A vacuum pump's cooling loop leaves the vessel as two straight legs of 12.7 mm copper tube. Each leg needs a body in the wall in which an O-ring can seal round the unbroken tube.

- The vessel is a mild steel cylinder, 228.4 mm in outside radius with a 4 mm wall. The legs are level and parallel, 30 mm either side of its axis. The body goes in from outside.
- Its outer end lies 242 mm from the plane through the vessel's axis, square to the legs.
- The loop goes in from inside, legs first, tilted by 18°. It then swings level about a point in the body.
- Seal: an O-ring of 12.1 x 5.3, pressed by a follower with a nose 20.8 across and 3 long. A nut with an M30 x 1.5 thread, engaged for 9 mm, drives the follower.
- The O-ring should be squeezed 20 to 30%. Outside is air at 1 bar, inside is high vacuum.
- Two per pump, 300 a year.

The tilt shapes this part. A plain 15 mm bore through all 23 mm of length would not pass the tube at 18°, which would need 12.7 / cos 18° + 23 x tan 18° = 20.8. I therefore keep the 15 mm hole only in a web 2 mm thick, where 14.0 is enough, and hollow the body on both sides of it.

The inner side is opened to 23 and the outer side to 21. With the tube swinging about the web, each end clears it by at least 0.9 a side.

The outer hollow is also the O-ring's seat, 10 deep with the web as its floor. The space round the tube is (21 - 12.7) / 2 = 4.15, which squeezes the 5.3 cord by 22%. The follower's nose takes 3 of the depth and leaves 7 for the ring.

With a plain bore, the mouth of this hollow would be a sharp edge 21 across, while the ring on its tube measures about 23, so the follower would drive the rubber over that edge and could cut it. I therefore give the mouth a smooth lead-in, 2.2 long at 30° to the axis, which opens it to 23.5 and ends within the 3 that the nose takes.

I turn the body from 304 bar, 30 across, which welds to the vessel and needs no coating in vacuum. The M30 x 1.5 thread covers only the outer 11 mm, clear of the weld.

CAD program (CadQuery, mm):

```python
"""Feedthrough. Hollow on both sides of a thin web, so that the loop's leg can tilt in it.

z = 0 is the inner end, 219 from the plane through the vessel's axis; z points outward.
"""

import cadquery as cq

FEED_ROOM = 23
FEED_D = 30
FEED_L = 23
FEED_BORE = 21
FEED_MOUTH = 23.5  # the O-ring is about 23 across on its tube
FEED_LEAD = 60  # whole angle of the lead-in
FEED_DEPTH = 10
FEED_WEB = 2
FEED_HOLE = 15

body = (
    cq.Workplane("XY")
    .circle(FEED_D / 2)
    .extrude(FEED_L)
    .faces(">Z")
    .workplane()
    .cskHole(FEED_HOLE, FEED_MOUTH, FEED_LEAD)
    .faces(">Z")
    .workplane()
    .hole(FEED_BORE, FEED_DEPTH)
    .faces("<Z")
    .workplane()
    .hole(FEED_ROOM, FEED_L - FEED_DEPTH - FEED_WEB)
)

result = body
```
